This is the bridge at the top of a steered wheel's fork. A 49.9 mm kingpin comes down into it, and two tines of 50 × 30 mm tube hang from it, 90 mm to one side of the kingpin's axis and 93 mm to the other, with their 50 mm sides along the direction of travel. Measured up from the axle, the tyre ends at 400 mm and fixed steering stops begin at 502 mm. A moving stop peg of 20 mm stands on top, 69 mm from the axis on the 90 mm side. The 10 mm motor cable comes down the kingpin's bore, out through its side, and must leave downward between the kingpin and that same tine, through a rubber grommet made for a 24 mm hole. A tine pushes up with as much as 9.2 kN. Mud and spray reach everything; 800 are needed a year.

Everything meets on flat faces in a 102 mm gap, so I use a length of S355 rectangular tube, 60 high, 80 wide and 222 long, sawn square. Beside the kingpin it bends with up to 9.2 kN × 68 mm = 626 N m, which is only about 21 MPa.

The wall is set by the tines. Their side walls land 7 mm inside the crown's own side walls, so the load bends the bottom wall locally; 8 mm makes it stiff there. The flat between the corner radii is 56 mm wide and takes the 50 mm tine.

A 50.2 mm hole passes through both walls, so the kingpin can be welded above and below. The hollow middle is the cable's way out: a 24 mm hole in the bottom, 47 mm from the axis, leaves 10 mm of wall to the kingpin's hole and 16 mm to the tine.

The part in CadQuery (millimetres):

```python
"""Crown. The origin is the tube's middle on the kingpin's axis, 455 above the axle; X runs along the travel, Y toward the tine at 90, Z up."""

import cadquery as cq

CROWN = (60, 80, 8)
CROWN_L = 222
CROWN_CABLE = 47
GROMMETS = {"Crown grommet": (24, 18, CROWN[2])}  # hole, bore, plate


def corner_r(size):
    return 1.5 * size[2]


def tube(size, length):
    """A stock tube along Y: (height, width, wall)."""
    h, w, wall = size
    bore = (
        cq.Workplane("XY")
        .box(w - 2 * wall, length, h - 2 * wall)
        .edges("|Y")
        .fillet(corner_r(size) - wall)
    )
    return cq.Workplane("XY").box(w, length, h).edges("|Y").fillet(corner_r(size)).cut(bore)


def make_crown():
    return (
        tube(CROWN, CROWN_L)
        .copyWorkplane(cq.Workplane("XY", origin=(0, 0, CROWN[0] / 2)))
        .hole(50.2)
        .copyWorkplane(cq.Workplane("XY", origin=(0, CROWN_CABLE, -CROWN[0] / 2)))
        .circle(GROMMETS["Crown grommet"][0] / 2)
        .cutBlind(CROWN[2])
    )


result = make_crown()
```
